This is the removable back of a prosthetic hand's palm, which a clinic opens to reach board and plugs. From the wrist's axis, z runs along the finger motors, x toward the back and y toward the thumb. The cover meets the 86 mm wide palm shell along a line from x = −2 at the wrist to −6 at z = 87. On the thumb's side, from z = 13 to about 46, this line steps toward the palm, and the cover's edge there goes round the thumb's gaiter, a soft silicone boot that comes out between cover and shell. Beneath it lie motors of 12 mm, up to x = 10.2. Four knuckle guards, 15 mm wide and 16.5 in radius, come through its end at y = ±10.5 and ±31.5. M2 screws enter through the shell's sides at z = 13, 35.5 and 55 on the little finger's side and at 61 and 70 on the thumb's, with x from −6 to −8.7. A push button with an M8 bush and nut sits at y = −13, z = 33. The cover must slide off along the wrist plate, whose normal leans 28° to the motors. It gets knocks and sweat; 150 a year.

A sculpted shell with undercut tabs, at 150 a year, suits nylon powder printing: PA12, with no tool and no draft. The wall is about 1.6 mm thick and follows the outside.

The screws lie beyond the seam, in the palm shell. Five tabs, 3.3 mm thick, therefore reach down behind the shell's sides and carry M2 inserts in 3 mm holes. They start 1.3 mm below the skin, so the shell keeps its outer layer over them. They are long in the direction in which the cover slides off.

The seam has a gap of 0.2 mm. The openings for the knuckles are 16.3 mm wide, which leaves 0.65 mm a side.

Three flutes of 8 mm radius, a little over 1 mm deep, run between the fingers. The wall follows them inside. A 13 mm boss thickens the wall under the button, so that its nut has a flat seat.

The model, in CadQuery:

```python
"""Back cover."""

import math
import cadquery as cq

FITTING_WALL = 3
FITTING_D = 8
PLATE_TILT = 25
PALM_LEAN, SHELL_WALL, SEAM_X, SEAM_SLOPE, SEAM_GAP = 53, 1.6, -1.9, 2.7, 0.2
SEAM_STEP_X, SEAM_STEP_Z, SEAM_STEP_V = -12, 13, 44
PALM_ROWS = [
    (8.4, -20.4, 27.8, -29, 29, (2.55, 2.55, 2.55, 2.55), 3.7),
    (15, -16.8, 30.1, -32, 31.5, (2.5, 3, 3.4, 2.5), 6),
    (23, -12.4, 32.9, -35.8, 34.3, (2.5, 3.2, 4.3, 2.4), 9.5),
    (33, -7, 36.5, -39.4, 37, (2.6, 3.4, 5, 2.3), 14),
    (45, -0.7, 41, -42, 40, (3.1, 3.8, 5.5, 2.3), 20),
    (58, 6.2, 46.8, -43, 42.5, (3.8, 5, 6, 2.3), 26.5),
    (71, 13.1, 52, -43, 43, (4.2, 5.5, 6, 2.3), 33),
    (87, 21.6, 57.3, -43, 43, (4.2, 5.5, 6, 2.3), 41),
]
SIDE_SCREWS = [(-6, 13, -1), (-7.3, 35.5, -1), (-8.2, 55, -1), (-8.3, 61, 1), (-8.7, 70, 1)]  # x, z, side
TAB_DEPTH, TAB_T, TAB_R = 1.3, 3.3, 2.9
BUTTON_AT = (-13, 33)
FLUTE_R, FLUTE_DEPTH, FLUTE_START, FLUTE_END = 8, 1.1, 36, 74  # on the back, between the fingers
KNUCKLE_W = 15
GUARD_R = 16.5
GUARD_EDGE = 4
HEAD_R = 9.5
KNUCKLE_BACK = 15.2
STEP_Z = -13
CHEEK_R = 10.3

FINGERS = {  # the knuckle in the palm, splay
    "little": ((-11.2, -31.5, 79), 6),
    "ring": ((-7.2, -10.5, 87), 2),
    "middle": ((-5.8, 10.5, 94.5), -2),
    "index": ((-9, 31.5, 90.5), -6),
}
FINGER_PITCH = 21
SWIVEL = (-14, 18, 24.2)
LATERAL = 28
THUMB_R = 18
THUMB_OPEN = 15
GAITER_FOLDS = [(1.8, 3, [(2, -21), (-8, -17.5), (-12, -12), (-11.5, -4), (-7, 6), (-5, 15), (13, 15)]), (-0.9, 3, [(-17, -12), (-17, -3), (-11, 9)])]
GAITER_ROWS = [
    (-22.5, -8, 5, 3, 10.5, 2.2, -1), (-20.5, -19, 10.5, -2, 13.5, 2.3, -4), (-16, -33, 15.5, -9.5, 15, 2.5, -7), (-10, -42, 18, -15, 15, (2.8, 3.2, 2.6, 2.6), -9),
    (-3, -44, 18.6, -19, 14, (3, 3.4, 2.4, 2.3), -10), (4, -44, 19, -19.5, 12.4, (3.2, 3.4, 2.4, 2.3), -10), (11, -42, 20, -18, 12.4, (3, 3.2, 2.4, 2.4), -8),
    (18, -33, 20.4, -15.5, 12.3, (3, 3, 2.6, 2.5), -4), (24, -20, 20.2, -13, 12, (2.8, 3, 3, 2.6), 1), (29, -8.5, 19.9, -11.3, 11.1, (2.6, 3.4, 3.4, 2.6), 4.5), (35, -1.65, 19.5, -10.05, 10.05, (2.5, 3, 3, 2.5), 7.7),
]

PLATE_IN_PALM = cq.Location((0, 0, 0), (0, 1, 0), PLATE_TILT - PALM_LEAN)
SEATS = {name: cq.Location(at, (1, 0, 0), splay) for name, (at, splay) in FINGERS.items()}
BRACKET_IN_PALM = cq.Location(SWIVEL, (0, 0, 1), 90 + LATERAL)
THUMB_IN_BRACKET = cq.Location((THUMB_R, 0, 0), (0, 1, 0), THUMB_OPEN)
THUMB_IN_PALM = BRACKET_IN_PALM * THUMB_IN_BRACKET


def fold_height(x, z, folds):
    """folds: height, half width, and the crest's line in x and z."""
    def off(a, b):
        along = min(max(((x - a[0]) * (b[0] - a[0]) + (z - a[1]) * (b[1] - a[1])) / math.dist(a, b) ** 2, 0), 1)
        return math.dist((x, z), [p + (q - p) * along for p, q in zip(a, b)])

    return sum(height * math.exp(-((min(map(off, line, line[1:])) / wide) ** 2)) for height, wide, line in folds)


def section_at(z, x0, x1, y0, y1, n0, n1, n2, n3, mid, folds=()):
    """A closed outline across z, widest at x = mid. n is the fullness of each quarter: 2 an ellipse, 6 nearly square."""
    fine = []
    for k in range(801):
        c, s, n = math.cos(k * math.pi / 400), math.sin(k * math.pi / 400), (n0, n1, n2, n3)[min(k // 200, 3)]
        x = mid + ((x1 if c > 0 else x0) - mid) * round(abs(c), 12) ** (2 / n)
        fine.append((x, (y0 + y1) / 2 + math.copysign((y1 - y0) / 2 * round(abs(s), 12) ** (2 / n), s)))
    run = [0]
    for a, b in zip(fine, fine[1:]):
        run.append(run[-1] + math.dist(a, b))
    points, count, i = [], 72 if folds else 36, 0
    for k in range(count):
        s = run[-1] * k / count
        while run[i + 1] <= s:
            i += 1
        share = (s - run[i]) / (run[i + 1] - run[i])
        x, y = (a + (b - a) * share for a, b in zip(fine[i], fine[i + 1]))
        points.append(cq.Vector(x, y + fold_height(x, z, folds) * max(2 * (y - y0) / (y1 - y0) - 1, 0), z))
    return cq.Wire.assembleEdges([cq.Edge.makeSpline(points, periodic=True, parameters=list(range(count + 1)))])


def evenly(rows, count):
    """Rows at even steps, on curves through the given ones that never overshoot them."""
    steps = [math.hypot(b[0] - a[0], max(abs(v - u) for u, v in zip(a[1:5], b[1:5]))) for a, b in zip(rows, rows[1:])]
    rates = [[(v - u) / h for u, v in zip(a, b)] for a, b, h in zip(rows, rows[1:], steps)]
    slopes = [rates[0], *([2 * p * q / (p + q) if p * q > 0 else 0 for p, q in zip(a, b)] for a, b in zip(rates, rates[1:])), rates[-1]]
    for i in range(count):
        s, k = i * sum(steps) / (count - 1), 0
        while k < len(steps) - 1 and s > steps[k]:
            s, k = s - steps[k], k + 1
        t, h = s / steps[k], steps[k]
        yield [(1 + 2 * t) * (1 - t) ** 2 * a + t * (1 - t) ** 2 * h * p + t * t * (3 - 2 * t) * b + t * t * (t - 1) * h * q for a, b, p, q in zip(rows[k], rows[k + 1], slopes[k], slopes[k + 1])]


def body(rows, count, wall=0, ends=(0, 0), folds=()):
    """A smooth solid along z through rows (z, x0, x1, y0, y1, fullness, widest x). wall: so far inside them. ends: moves the first and last row along z. folds: on its +y side."""
    rows = [[*r[:5], *(r[5] if isinstance(r[5], tuple) else [r[5]] * 4), r[6]] for r in rows]
    near = [(rows[max(k - 1, 0)], rows[min(k + 1, len(rows) - 1)]) for k in range(len(rows))]
    rows = [[r[0], *(r[i] + wall * min(math.hypot(1, (b[i] - a[i]) / (b[0] - a[0])), 2.2) * (1 if i % 2 else -1) for i in range(1, 5)), *r[5:]] for r, (a, b) in zip(rows, near)]
    rows[0][0] += ends[0]
    rows[-1][0] += ends[1]
    return cq.Solid.makeLoft([section_at(*r, folds) for r in evenly(rows, count)])


def block(x, y, z):
    return cq.Solid.makeBox(x[1] - x[0], y[1] - y[0], z[1] - z[0], cq.Vector(x[0], y[0], z[0]))


def rod(d, z0, z1, start, way):
    """From z0 to z1, measured from start along the unit vector way."""
    return cq.Solid.makeCylinder(d / 2, z1 - z0, start + way * z0, way)


def palm_skin(wall=0):
    return body(PALM_ROWS, 14, wall, ends=(-wall / 2, wall / 2)).moved(PLATE_IN_PALM)


palm = palm_skin()


def on_skin(start, way):
    """The point where a ray from outside meets the palm, and the outward normal there."""
    start, way = cq.Vector(start), cq.Vector(way)
    inside = cq.Edge.makeLine(start, start + way * 120).intersect(palm)
    point = min((v.Center() for v in inside.Vertices()), key=lambda p: (p - start).Length)
    face = min(palm.Faces(), key=cq.Vertex.makeVertex(*point.toTuple()).distance)
    return point, face.normalAt(point)


def side_screw_places():
    """x lies along the wrist plate: the way in which the back cover slides off."""
    off = cq.Plane(PLATE_IN_PALM).xDir
    places = [on_skin((x, 60 * side, z), (0, -side, 0)) for x, z, side in SIDE_SCREWS]
    return [cq.Plane(point, off, normal - off * normal.dot(off)) for point, normal in places]


def cover_tab(place):
    return (
        cq.Workplane(place)
        .workplane(offset=-TAB_DEPTH)
        .center(3, 0)
        .slot2D(6 + 2 * TAB_R, 2 * TAB_R)
        .extrude(-TAB_T)
    )


def finger_room(wall=0):
    """All that lies beyond the palm's end, which steps from knuckle to knuckle."""
    side = [(-30, -11 - wall), (5.6 + wall / 2, -11 - wall), (15, -3.6 - wall * 1.2), (30, -3.6 - wall * 1.2), (30, 34), (-30, 34)]
    low, high = FINGER_PITCH / 2 + 0.8 * wall, FINGER_PITCH / 2 - 1.2 - 0.8 * wall
    spans = {"little": (-20, low), "ring": (-high, low), "middle": (-high, high), "index": (-low, 20)}
    return cq.Solid.makeLoft(
        [cq.Wire.makePolygon([cq.Vector(x, y, z) for x, z in side], close=True).moved(SEATS[name]) for name in FINGERS for y in spans[name]],
        True,
    )


def knuckle_room(name):
    front = HEAD_R + (2 if name == "little" else 0.2)
    levels = [
        cq.Sketch()
        .rect(back + front, KNUCKLE_W + 1.3)
        .vertices(">X")
        .fillet(GUARD_EDGE)
        .moved(cq.Location(((back - front) / 2, 0, z)))
        for z, back in ((STEP_Z - 0.2, KNUCKLE_BACK + 0.3), (-7.5, KNUCKLE_BACK + 0.3), (-2.5, GUARD_R + 0.3))
    ]
    return cq.Workplane().placeSketch(*levels).loft(ruled=True).val().moved(SEATS[name])


def seam():
    """All that lies on the back's side of the seam. At the thumb's opening it steps, so that the shell ends blunt."""
    shift = SEAM_GAP / 2
    step = block((SEAM_STEP_X, 10), (26, 60), (SEAM_STEP_Z + shift, 60)).intersect(
        block((-40, 40), (0, 70), (0, SEAM_STEP_V - shift)).moved(PLATE_IN_PALM)
    )
    back = block((shift, 60), (-60, 60), (-30, 120)).moved(cq.Location((SEAM_X, 0, 0), (0, 1, 0), -SEAM_SLOPE))
    return back.fuse(step).clean()


def flutes(wall=0):
    """They run out toward the wrist."""
    found = []
    for y in (-FINGER_PITCH, 0, FINGER_PITCH):
        ends = []
        for share, z, depth in ((0.9, FLUTE_START, 0), (1, FLUTE_END, FLUTE_DEPTH)):
            point, normal = on_skin((40, y * share, z), (-1, 0, 0))
            ends.append(point + normal * (FLUTE_R - depth))
        start, end = ends
        found.append(rod(2 * (FLUTE_R + wall), -2 - wall, 60, start, (end - start).normalized()))
    return found


def palm_wall():
    hollow = palm_skin(SHELL_WALL).cut(finger_room(SHELL_WALL), *flutes(SHELL_WALL))
    gaiter = body(GAITER_ROWS, 40, folds=GAITER_FOLDS).moved(THUMB_IN_PALM)
    return (
        palm.cut(finger_room(), *flutes())
        .cut(hollow)
        .cut(*[knuckle_room(name) for name in FINGERS])
        .cut(gaiter)
    )


part = (
    cq.Workplane(obj=palm_wall())
    .intersect(seam())
    .cut(block((-15, 0), (-FINGER_PITCH / 2, FINGER_PITCH / 2), (-CHEEK_R - 0.3, 0)).moved(SEATS["middle"] * PLATE_IN_PALM))
)

tab_limit = palm_skin(SHELL_WALL / 2)
for place in side_screw_places():
    part = part.union(cover_tab(place).intersect(tab_limit))
    part = part.cut(rod(3, -TAB_DEPTH - TAB_T, -TAB_DEPTH, place.origin, place.zDir))

point, normal = on_skin((40, *BUTTON_AT), (-1, 0, 0))
button = point - normal * 0.6
part = (
    part.union(rod(13, -FITTING_WALL, -0.5, button, normal))
    .cut(rod(FITTING_D + 0.2, -4, 0, button, normal))
    .cut(rod(10.6, 0, 3, button, normal))
)

result = part
```
